This frame of a tube flaring tool slides along a two-part clamp bar, 30.25 mm wide when loaded and 15 mm high, and carries the feed above it. Heights are from its foot, on the feed's axis. The bar's underside runs at 7 mm; an M10 screw presses its left side at 13 mm with 5 kN. A Ø26.94 mm spindle head travels between 20.75 and 60 mm, and an M24 × 1.5 sleeve above it pushes up with 1.04 kN. At 75 mm a bumper ring snaps in (spigot Ø28 × 2.8 mm, bead Ø28.8 mm). A Ø3.2 mm sprung pad, backed by an M4 set screw, brakes the sleeve at 63.5 mm. Tubes to 19.05 mm enter at the front, where the bar's left half also swings out. Lines on the bar's top, 19.5 mm ahead of each tube hole, are set to an arrow on the frame's front. Below the bar at the rear an 11.5 mm nut must pass, but stops spanning 17.6 mm must not. Van and site use; 4,000 a year.

The side screw tries to spread the legs and the feed tries to lift the neck off the bar, so I want a tough one-piece frame: C45, drop forged, then machined and painted with its threads and the guide bore masked. The spindle head has only 0.06 mm of play in that bore, which a coat of paint would fill. The dies part through the side ribs, which reach 36 mm from the axis and deepen the legs where they bend.

The window is 30.55 mm wide and 0.3 mm higher than the bar, so a loaded bar still slides. Lips 7 mm thick under it take the thrust. The front slot is 22 mm wide for the largest tube. The rear one is 13.5 mm, which passes the nut and catches the stops. The front mouth is widened on the left for the swinging half.

A Ø27 mm bore guides the spindle head and ends at 60 mm as its upper stop. Above it are 12 mm of M24 thread, then the ring's recess with a Ø29 mm groove. The screw's boss gives about 22 mm of M10 thread.

The model, in CadQuery:

```python
"""Yoke."""

from math import ceil, copysign, cos, radians, sin, tan

import cadquery as cq

BAR = 15
BAR_Z = 7
BAR_TOP = BAR_Z + BAR
YOKE_H, TOP_D, TOP_SLOPE = 75, 34, 35
FORGE_DRAFT = 5  # degrees; the yoke is drop forged
RIB, RIB_Y = [(36, -0.5, 6), (36, 34, 20), (20, 54, 30), (17.5, 74, 0)], 4.5
LEGS, LEGS_Y = [(24.5, -3.5, 0), (24.5, 22.5, 0)], 17.5
PANEL = [(24.5, 17, 0), (24.5, 29.5, 7), (10.5, 39, 20), (9.5, 62, 40), (13.5, 82, 0)]
PANEL_Y, PANEL_TOP_Y, PANEL_KNEE, PANEL_R = 22, 18, 40, 42
NECK, NECK_Z, NECK_TAPER = [(13.5, -18.5, 5), (20, -7, 5), (20.6, 0, 0)], 24, 2.2
ARCH_W, ARCH_Z, ARCH_R = 38, 27.5, 5
WINDOW_LEFT, WINDOW_RIGHT, WINDOW_TOP = -BAR - 0.5, BAR + 0.05, BAR_TOP + 0.3
MOUTH_X, MOUTH_D = -17.5, 30  # the front mouth is widened, so that the bar can swing open
SLOT_W, SLOT_TOP, SLOT_R = 22, 27, 4  # the tube comes in at the front
GATE_W = 13.5  # the slot at the back passes the hinge nut, but not the tail stops, which span 17.6 with the bar wide open
BOSS_D, BOSS_X, SCREW_Z = 16, -37.5, 13
SIDE = cq.Plane.named("YZ", (0, 0, SCREW_Z))
DRAG_Z = 63.5
DRAG_D = 4
DISH_D = 10
DISH_Y = 19
DRAG = cq.Plane.named("XZ", (0, 0, DRAG_Z))
DRAG_HOLE = 3.3
DRAG_TAP = 4
ARROW_X, ARROW_Z, ARROW_R = -15.5, 30.5, 2.2
SPIGOT_D, SPIGOT_H, BEAD, BEAD_W, BEAD_PLAY = 28, 3, 0.4, 1.3, 0.2  # its bead snaps into a groove of the neck
SCREW_D = 10
APEX_Z = 18.5
GUIDE_D = 27
LIFT = 3
HEAD_TOP = 38.5
GUIDE_TOP = APEX_Z + HEAD_TOP + LIFT
FEED_PITCH = 1.5
NUT_BORE, NUT_ROOT, NUT_FLAT = 22.5, 24.2, 0.2  # its thread in the yoke, 12 long (ISO 965 length N)
OVERRUN = 1.5  # how far the sleeve can go on once the cone has stopped
SLEEVE_Z = APEX_Z + HEAD_TOP + OVERRUN


def rod(d, z0, z1, on="XY"):
    """A cylinder from z0 to z1 along the normal of a plane."""
    return cq.Workplane(on).workplane(offset=z0).circle(d / 2).extrude(z1 - z0)


def outline(corners):
    """A sketch through corners (x, y, radius)."""
    points = [(x, y) for x, y, _ in corners]
    sketch = cq.Sketch().polygon(points + points[:1])
    for x, y, r in corners:
        if r:
            sketch.reset().vertices(cq.selectors.NearestToPointSelector((x, y, 0))).fillet(r)
    return sketch.reset()


def both_sides(half):
    return half + [(-x, y, r) for x, y, r in reversed(half)]


def inset(corners, d):
    """The corners of a counterclockwise outline, with its sides moved inward by d."""
    moved = []
    for i, (x, y, r) in enumerate(corners):
        here = cq.Vector(x, y)
        before = (here - cq.Vector(*corners[i - 1][:2])).normalized()
        after = (cq.Vector(*corners[(i + 1) % len(corners)][:2]) - here).normalized()
        turn = before.cross(after).z
        corner = here + (after - before) * (d / turn)
        moved.append((corner.x, corner.y, r - copysign(1, turn) * d if r else 0))
    return moved


def drafted(corners, depth, angle, edge=0, start=0):
    """What a die forms of an upright outline, from the parting plane (or start) toward -y."""
    end = outline(inset(corners, depth * tan(radians(angle))))
    slab = (
        cq.Workplane("XZ", origin=(0, -start, 0))
        .placeSketch(outline(corners), end.moved(cq.Location((0, 0, depth))))
        .loft(ruled=True)
    )
    return slab.faces("<Y").edges().fillet(edge) if edge else slab


def feed_thread(root, crest, flat, z, length):
    """Turns of a 60 degree groove that starts on the +x side at height z; root and crest are diameters."""
    mouth = crest + copysign(0.1, crest - root)
    spread = flat / 2 + abs(mouth - root) / 2 * tan(radians(30))
    turn = (
        cq.Workplane("XZ")
        .polyline([(root / 2, -flat / 2), (mouth / 2, -spread), (mouth / 2, spread), (root / 2, flat / 2)])
        .close()
        .sweep(cq.Wire.makeHelix(FEED_PITCH, FEED_PITCH, root / 2), isFrenet=True)
        .val()
    )
    return [turn.moved(cq.Location((0, 0, z + k * FEED_PITCH))) for k in range(ceil(length / FEED_PITCH))]


def blended(body, feature, radius):
    """Two bodies that stand on the parting plane, joined with a fillet."""
    old = cq.Compound.makeCompound(body.edges().vals() + feature.edges().vals())

    def on_seam(edge):
        middle = edge.positionAt(0.5)
        if middle.y >= -0.1 or middle.z >= YOKE_H + 4:
            return False
        return cq.Vertex.makeVertex(*middle.toTuple()).distance(old) > 1e-3

    return body.union(feature).edges().filter(on_seam).fillet(radius)


def yoke_forging():
    """Parted through the ribs, with stock on the foot and the neck."""
    centre, top = PANEL_R - PANEL_Y, YOKE_H + 10
    front = cq.Workplane("XZ").rect(200, 200).extrude(100)

    face = (
        cq.Workplane("YZ")
        .placeSketch(outline([(centre, 0, 0), (centre, top, 0), (-PANEL_TOP_Y, top, 0), (-PANEL_Y, PANEL_KNEE, 30), (-PANEL_Y, 0, 0)]))
        .revolve(360, (centre, 0, 0), (centre, 1, 0))
    )
    panel = (
        drafted(both_sides(PANEL), PANEL_Y + 1, FORGE_DRAFT)
        .intersect(face)
        .edges()
        .filter(lambda e: e.BoundingBox().ymax < -RIB_Y and abs(e.positionAt(0.5).x) > 5)
        .fillet(0.8)
    )

    neck_side = NECK + [(x, -y, r) for x, y, r in reversed(NECK[:-1])]
    neck = (
        cq.Workplane("XY", origin=(0, 0, NECK_Z))
        .placeSketch(outline(both_sides(neck_side)))
        .extrude(YOKE_H + 5 - NECK_Z, taper=NECK_TAPER)
        .intersect(front)
    )
    boss = rod(BOSS_D, BOSS_X, -BAR, SIDE).faces("<X").edges().fillet(1.5).intersect(front)

    body = blended(panel, neck, 1.5).union(drafted(both_sides(LEGS), LEGS_Y, FORGE_DRAFT, 1))
    body = blended(body, drafted(both_sides(RIB), RIB_Y, 7, 2), 2)
    body = blended(body, boss, 1.4)

    arch = both_sides([(ARCH_W / 2, 0, 0), (ARCH_W / 2, ARCH_Z, ARCH_R)])
    limits = [(BOSS_X + 0.1, -10, 0), (50, -10, 0), (50, YOKE_H + 3, 0), (BOSS_X + 0.1, YOKE_H + 3, 0)]
    half = body.cut(drafted(arch, PANEL_Y - LEGS_Y + 1, -7, start=LEGS_Y)).intersect(drafted(limits, PANEL_Y + 1, 7))
    forging = half.union(half.mirror("XZ"), clean=False)

    fall = TOP_D / 2 * tan(radians(TOP_SLOPE))
    slope = (
        cq.Workplane("YZ")
        .polyline([(0, YOKE_H + fall), (TOP_D, YOKE_H - fall), (TOP_D, YOKE_H + fall)])
        .close()
        .revolve(360, (0, 0, 0), (0, 1, 0))
    )
    dish = cq.Solid.makeCone(DISH_D / 2 - 1, DISH_D / 2 + 2, 3, cq.Vector(0, -DISH_Y, DRAG_Z), cq.Vector(0, -1, 0))
    # the arrow that is set to the bar's lines
    arrow = [(ARROW_X + ARROW_R * cos(radians(a)), ARROW_Z + ARROW_R * sin(radians(a)), 0) for a in (-90, 30, 150)]
    return (
        forging.cut(slope, clean=False)
        .cut(dish, clean=False)
        .cut(drafted(arrow, 2, -10, start=LEGS_Y + 1), clean=False)
    )


yoke = yoke_forging().intersect(
    cq.Workplane("XY").box(200, 200, YOKE_H, centered=(True, True, False)), clean=False
)
for width, length in ((SLOT_W, PANEL_Y), (GATE_W, -PANEL_Y)):
    slot = cq.Sketch().rect(width, 2 * SLOT_TOP).vertices().fillet(SLOT_R).reset()
    yoke = yoke.cut(cq.Workplane("XZ").placeSketch(slot).extrude(length), clean=False)
window = (
    cq.Workplane("XZ", origin=(WINDOW_LEFT, 0, BAR_Z))
    .rect(WINDOW_RIGHT - WINDOW_LEFT, WINDOW_TOP - BAR_Z, centered=False)
    .extrude(PANEL_Y, both=True)
)
mouth = rod(MOUTH_D, BAR_Z, WINDOW_TOP, cq.Plane.named("XY", (MOUTH_X + MOUTH_D / 2, -LEGS_Y, 0)))
yoke = (
    yoke.cut(window, clean=False)
    .cut(mouth, clean=False)
    .cut(rod(GUIDE_D, 0, GUIDE_TOP), clean=False)
    .cut(rod(NUT_BORE, GUIDE_TOP, YOKE_H), clean=False)
    .cut(rod(SPIGOT_D, YOKE_H - SPIGOT_H, YOKE_H), clean=False)
    .cut(rod(SPIGOT_D + 2 * BEAD + BEAD_PLAY, YOKE_H - SPIGOT_H, YOKE_H - SPIGOT_H + BEAD_W), clean=False)
)
thread = feed_thread(NUT_ROOT, NUT_BORE, NUT_FLAT, SLEEVE_Z + FEED_PITCH / 2, YOKE_H - GUIDE_TOP)
yoke = yoke.newObject([yoke.val().cut(*thread)])
yoke = (
    yoke.cut(rod(SCREW_D, BOSS_X, WINDOW_LEFT, SIDE), clean=False)  # M10
    .cut(rod(DRAG_HOLE, 0, PANEL_Y, DRAG), clean=False)
    .cut(rod(DRAG_D, DISH_Y - DRAG_TAP, PANEL_Y, DRAG), clean=False)  # M4
)

result = yoke
```
